Job: top and rear wall of a carriage cover, with access for setting the boom. x runs rearward from the front rollers, z up from the base's underside, y from the middle.

The front sheet lands at x 147, z 180. The side sheets stand 297 apart inside. The base ends at x 385.

Through the top, a fitter must reach a spring nut at x 264, y -45, and roller bushes at x 346 to 351, y ±100. A motor also stands up through it, 57 square at (303, 0). A lid of 168 x 274, centred at x 281, closes this opening with M4 at ±64, ±130.

Through the rear he must reach nuts at y ±100, z 29 and 147, on studs that end at x 377. A hatch 272 wide and 154 high, centred at z 83, closes it with M4 at ±127, ±55.

Dusty shop; 300 a year.

Two faces at right angles suggest one bent sheet. It is DC01, 1.5 thick and 297 wide, running from under the front sheet's foot at x 139 to the rear wall at x 387. That leaves 8.5 between the wall's inside and the studs. The rear edge is bent in small steps to a radius of 20. The top stays flat to x 367 and the wall to z 160, just enough for lid and hatch to seat.

The top window is 148 x 244. It ends at x 355, past the roller bushes, and takes in the motor and the spring nut. The rear window is 232 x 140, from z 13 to 153. The tops of the upper nuts lie slightly behind its edge, so they need an open spanner and not a socket.

Holes of 5.4 beside both windows take pressed-in M4 nuts, so lid and hatch come off from outside. The sheet is laser-cut before bending and powder coated with the welded cover.

CAD program (CadQuery, mm):

```python
"""Cover deck."""

import math
import cadquery as cq

CLINCH_HOLE = {3: 4.2, 4: 5.4}


def corners(x, y):
    return [(-x, -y), (x, -y), (x, y), (-x, y)]


def polar(r, angle):
    return r * math.cos(math.radians(angle)), r * math.sin(math.radians(angle))


SHEET = 1.5
COVER_W, SKIRT_Z, DECK_Z, REAR_X, REAR_R = 300, -2, 180, 387, 20
INNER_W = COVER_W - 2 * SHEET
SLOPE, SLOPE_FOOT = 40, (-61, 96)
HUMP_S = 305
HUMP_END = 36
HUMP_BACK = 60
LID_X = 281
LID_WINDOW = (148, 244)
LID_SCREWS = corners(64, 130)
HATCH_Z = 83
HATCH_WINDOW = (232, 140)
HATCH_SCREWS = corners(127, 55)


def on_slope(s):
    run, rise = polar(s, SLOPE)
    return SLOPE_FOOT[0] + run, SLOPE_FOOT[1] + rise


def meet(a, a_angle, b, b_angle):
    """Where two lines cross, each given by a point and an angle."""
    (ux, uy), (vx, vy) = polar(1, a_angle), polar(1, b_angle)
    along = ((b[0] - a[0]) * vy - (b[1] - a[1]) * vx) / (ux * vy - uy * vx)
    return a[0] + along * ux, a[1] + along * uy


HUMP_TOP = on_slope(HUMP_S)
HUMP_TIP = tuple(a + b for a, b in zip(HUMP_TOP, polar(HUMP_END, SLOPE - 90)))
HUMP_FOOT = meet(HUMP_TIP, HUMP_BACK, (0, DECK_Z), 0)


def opening(window, screws):
    """A rounded window with its clinch holes."""
    return (
        cq.Sketch()
        .rect(*window)
        .vertices()
        .fillet(6)
        .reset()
        .push(screws)
        .circle(CLINCH_HOLE[4] / 2)
        .reset()
    )


front_x = HUMP_FOOT[0] - 8
deck = (
    cq.Workplane("XZ")
    .moveTo(front_x, DECK_Z)
    .lineTo(REAR_X - REAR_R, DECK_Z)
    .tangentArcPoint((REAR_X, DECK_Z - REAR_R), relative=False)
    .lineTo(REAR_X, SKIRT_Z)
    .lineTo(REAR_X - SHEET, SKIRT_Z)
    .lineTo(REAR_X - SHEET, DECK_Z - REAR_R)
    .tangentArcPoint((REAR_X - REAR_R, DECK_Z - SHEET), relative=False)
    .lineTo(front_x, DECK_Z - SHEET)
    .close()
    .extrude(INNER_W / 2, both=True)
)
lid_opening = (
    cq.Workplane("XY", origin=(LID_X, 0, DECK_Z))
    .placeSketch(opening(LID_WINDOW, LID_SCREWS))
    .extrude(-SHEET)
)
hatch_opening = (
    cq.Workplane("YZ", origin=(REAR_X, 0, HATCH_Z))
    .placeSketch(opening(HATCH_WINDOW, HATCH_SCREWS))
    .extrude(-SHEET)
)

result = deck.cut(lid_opening).cut(hatch_opening)
```
